The plate carriage of a lab dispenser is moved by a stepper motor with an upright shaft and a round rack. The gear between them is needed 500 times a year. Heights are measured from the top of the shaft's seal housing.

- Shaft: 5 mm, ending at height 11, with a flat 0.5 mm deep from height 1 upward.
- Motor: 0.18 N m at most, 400 half steps a turn. One half step may move the carriage by 0.25 mm at most.
- Rack: 5 mm stainless bar at height 8, module 0.8, pressure angle 20°. Its pitch line runs 14.4 mm from the shaft's axis, where its teeth are 3.7 mm wide.
- The carriage passes over at height 12.
- The gear must not slip on the shaft, and must come off for service.
- It runs without grease, near splashes of reagent and ethanol.

Module and distance settle the gear: 2 x 14.4 / 0.8 = 36 teeth. One turn moves the carriage by π x 28.8 = 90.5 mm, so a half step is 0.23 mm, within the limit.

It is turned and hobbed from acetal, which runs dry on stainless steel. The motor pushes with at most 0.18 / 0.0144 = 12.5 N. On the rack's 3.7 mm, with a form factor of 0.38, a tooth sees 12.5 / (3.7 x 0.8 x 0.38) = 11 MPa.

The teeth are 4.5 mm wide, from height 6 to 10.5, and so cover the rack's teeth at the pitch line. They are 0.1 mm thinner than nominal, to keep some run-out from jamming the mesh.

Below them a hub of 18 x 5.5 mm fills the space down to 0.5 mm above the seal housing. Its 6.5 mm wall gives an M3 set screw a long thread, which plastic needs. The screw bears on the shaft's flat and can be undone.

The model, in CadQuery:

```python
"""Pinion, hub down; z = 0 is the underside of the teeth, at height 6."""

import math
import cadquery as cq

DRIVE_D = 5
MODULE = 0.8
TEETH = 36
BACKLASH = 0.1
PINION_W = 4.5
HUB_D = 18
HUB_L = 5.5
HUB_SCREW_D = 3
HUB_SCREW_Z = -2.5

pitch_r, angle = MODULE * TEETH / 2, math.radians(20)
root, tip, base = pitch_r - 1.25 * MODULE, pitch_r + MODULE, pitch_r * math.cos(angle)


def polar(r, a):
    return (r * math.cos(a), r * math.sin(a))


def flank(r, side, turn):  # a point of the involute, on either side of the tooth at turn
    roll = math.acos(min(1, base / r))
    a = (math.pi * MODULE / 2 - BACKLASH) / (2 * pitch_r) + math.tan(angle) - angle - math.tan(roll) + roll
    return polar(r, turn + side * a)


step = 2 * math.pi / TEETH
outline = cq.Workplane("XY").moveTo(*flank(root, -1, 0))
for i in range(TEETH):
    turn = i * step
    outline = (
        outline.lineTo(*flank(base, -1, turn))
        .threePointArc(flank(pitch_r, -1, turn), flank(tip, -1, turn))
        .lineTo(*flank(tip, 1, turn))
        .threePointArc(flank(pitch_r, 1, turn), flank(base, 1, turn))
        .lineTo(*flank(root, 1, turn))
        .threePointArc(polar(root, turn + step / 2), flank(root, -1, turn + step))
    )

hub = cq.Workplane("XY").circle(HUB_D / 2).extrude(-HUB_L)
hub_screw = (
    cq.Workplane("YZ", origin=(0, 0, HUB_SCREW_Z))
    .circle(HUB_SCREW_D / 2)
    .extrude(HUB_D / 2)
)

pinion = (
    outline.close()
    .extrude(PINION_W)
    .union(hub)
    .faces(">Z")
    .workplane(origin=(0, 0, 0))
    .hole(DRIVE_D)
    .cut(hub_screw)
)

result = pinion
```
